- Presses one road wheel's swing arm down on the left side of a small tracked robot; four a robot, 400,000 a year.
- Seen from outside, tail to the right, measured from the arm's pivot:
  - arm hub 8.4 mm across, running through the spring;
  - fixed peg on the hull, 2 mm across, 3.2 mm right and 6.9 mm down;
  - peg on the arm, 2 mm across, 11.6 mm left and 3.9 mm down with the arm at rest.
- The arm's peg swings up 26° from rest. At the two end wheels both pegs start 10° further round, and the arm swings 16°.
- Depth between hull wall and arm: 2.8 mm. A hull saddle closes the space 6.1 mm above the pivot.
- The wheel is 15.5 mm from the pivot. It should press down with 0.5 to 0.8 N at rest and no more than 2 N at the top.
- Dry rooms; many small strokes.

Only 2.8 mm of depth is free, so I use a flat torsion spring round the hub: two turns of 0.7 mm spring steel wire at 0.75 mm pitch, 2.2 mm deep in all. Both legs lie along the upper side of the two pegs and push them down.

At 10.4 mm mean diameter the rate is 34.5 N·mm/rad. With 16° of wind at rest, the wheel gets 9.6 / 14.7 = 0.66 N. At the top of the swing it gets 1.65 N, and the wire sees 25.4 / 0.0337 = 750 MPa, moderate for spring wire.

The coil is left-handed, so a rising arm winds it tighter. It is 9.7 mm inside at rest and closes to about 9.4 mm, still clear of the 8.4 mm hub. The legs are 6 and 12.1 mm long, so each runs 1.5 mm past its peg's centre. The shape drawn is the fitted one, with the arm at rest.

CAD program (build123d, mm):

```python
"""Left spring, fitted, with the arm at rest.

The origin is on the coil's axis, 0.45 mm from the arm's pivot on the side away from the pegs, and level with the hull leg's wire.
z points away from the hull, x down, square to the legs, and y along them toward the tail."""

from math import sqrt
from build123d import *

PEG_D, HULL_PEG_AT, ARM_PEG_AT = 2, 4.5, 12.2
SPRING_WIRE = 0.7
SPRING_R = 5.2
SPRING_TURNS = 2
SPRING_PITCH = 0.75
SPRING_RISE = 0.45  # the coil lies by the hub at its legs, and has room to wind up on the far side
SPRING_OVER = 1.5
SPRING_OFF = SPRING_R - SPRING_RISE + (SPRING_WIRE + PEG_D) / 2  # from the pivot to the line through both pegs
SPRING_LEGS = (HULL_PEG_AT + SPRING_OVER, sqrt(ARM_PEG_AT**2 - SPRING_OFF**2) + SPRING_OVER)
hand = -1

rise, along = SPRING_TURNS * SPRING_PITCH, Vector(0, hand, 0)
with BuildPart() as spring:
    with BuildLine() as path:
        coil = Helix(SPRING_PITCH, rise, SPRING_R, lefthand=hand < 0)
        Line(coil @ 0 - along * SPRING_LEGS[0], coil @ 0)
        Line(coil @ 1, coil @ 1 + along * SPRING_LEGS[1])
    with BuildSketch(Plane(coil @ 0 - along * SPRING_LEGS[0], z_dir=along)):
        Circle(SPRING_WIRE / 2)
    sweep(path=path.wire())

result = spring.part
```
